Needed: the floor of a driverless truck's bumper, which carries two safety scanners and comes off with them for service. 200 a year.

The datum is the middle of the front edge, at the inner face of the apron that wraps round the nose.
- The apron's inner face runs straight across, turns through corners of 152 mm radius, and continues back 422 mm each side of the middle.
- The scanners, 0.8 kg each, stand 142 mm back and 368 mm to each side. Each has four M5 threads in its foot, 39.6 mm from its middle, straight ahead, behind and to both sides. Their feet must share one plane, or their fields tilt.
- Four round posts, 22 mm in diameter, hang from the deck 102 and 242 mm back, 220 mm to each side. They carry the bumper.
- Further back than 320 mm the steered wheel swings.
- The bumper gets knocks from sills and feet.

One flat plate puts both scanners in one plane without any setting, so I leave it unbent. It is S235, 4.76 mm thick and laser-cut, and weighs about 8 kg, which one person can handle with the scanners on it.

Its outline follows the apron's inner face, so the plate is also the jig that the apron is welded round. The apron in turn stiffens the front edge against knocks. The back edge lies 272 mm from the front: 30 mm past the rear posts' centres, and clear of the wheel.

The eight scanner holes are 5.5 mm, plain, since the threads are in the scanners and the screws come from below. The posts are welded on top, so they need no holes here. The cut edges are broken by 0.3 mm, because hands hold the plate when the bumper comes off.

The model, in FreeCAD:

```python
"""Bumper pan. x runs forward; the middle of the front edge, the brief's datum, lies at x = 911.96, y = 0. The underside is z = 0, and the scanners stand on the upper face."""

import math
import FreeCAD as App
import Part
from FreeCAD import Vector

SIDES = (-1, 1)


def polar(radius, angle, centre=(0, 0)):
    return centre[0] + radius * math.cos(math.radians(angle)), centre[1] + radius * math.sin(math.radians(angle))


SHEET = 3.04
LIGHT = 4.76
EDGE_BREAK = 0.3  # on the cut edges of large pieces that a hand meets
CLEAR = {3: 3.4, 4: 4.5, 5: 5.5, 6: 6.6, 8: 9, 10: 11, 12: 13.5}  # clearance holes, ISO 273 medium
WIDTH, NOSE, NOSE_R = 880, 930, 170  # of the steel, behind the safety edge
APRON_INSET = 15
PAN_X = 640
SCANNER, SCANNER_TURN, SCANNER_PITCH = (770, 368), 45, 56  # turned outward, each sees from straight across the nose to straight back along its flank


def scanner_bolts():
    return [polar(SCANNER_PITCH / math.sqrt(2), s * SCANNER_TURN + 45 + 90 * k, (SCANNER[0], s * SCANNER[1])) for s in SIDES for k in range(4)]


inset = APRON_INSET + SHEET
side = WIDTH / 2 - inset
front = NOSE - inset
radius = NOSE_R - inset

# Outline, anticlockwise from the rear corner at -y
right = [Vector(*polar(radius, a, (front - radius, radius - side))) for a in (-90, -45, 0)]
left = [Vector(*polar(radius, a, (front - radius, side - radius))) for a in (0, 45, 90)]
rear_right = Vector(PAN_X, -side, 0)
rear_left = Vector(PAN_X, side, 0)
outline = Part.Wire([
    Part.LineSegment(rear_right, right[0]).toShape(),
    Part.Arc(*right).toShape(),
    Part.LineSegment(right[2], left[0]).toShape(),
    Part.Arc(*left).toShape(),
    Part.LineSegment(left[2], rear_left).toShape(),
    Part.LineSegment(rear_left, rear_right).toShape(),
])
pan = Part.Face(outline).extrude(Vector(0, 0, LIGHT))

# Chamfer both faces along the outline
pan = pan.makeChamfer(EDGE_BREAK, [e for e in pan.Edges if e.BoundBox.ZLength < LIGHT / 2])

holes = [Part.makeCylinder(CLEAR[5] / 2, LIGHT + 2, Vector(x, y, -1)) for x, y in scanner_bolts()]
result = pan.cut(holes)
Part.show(result)
```
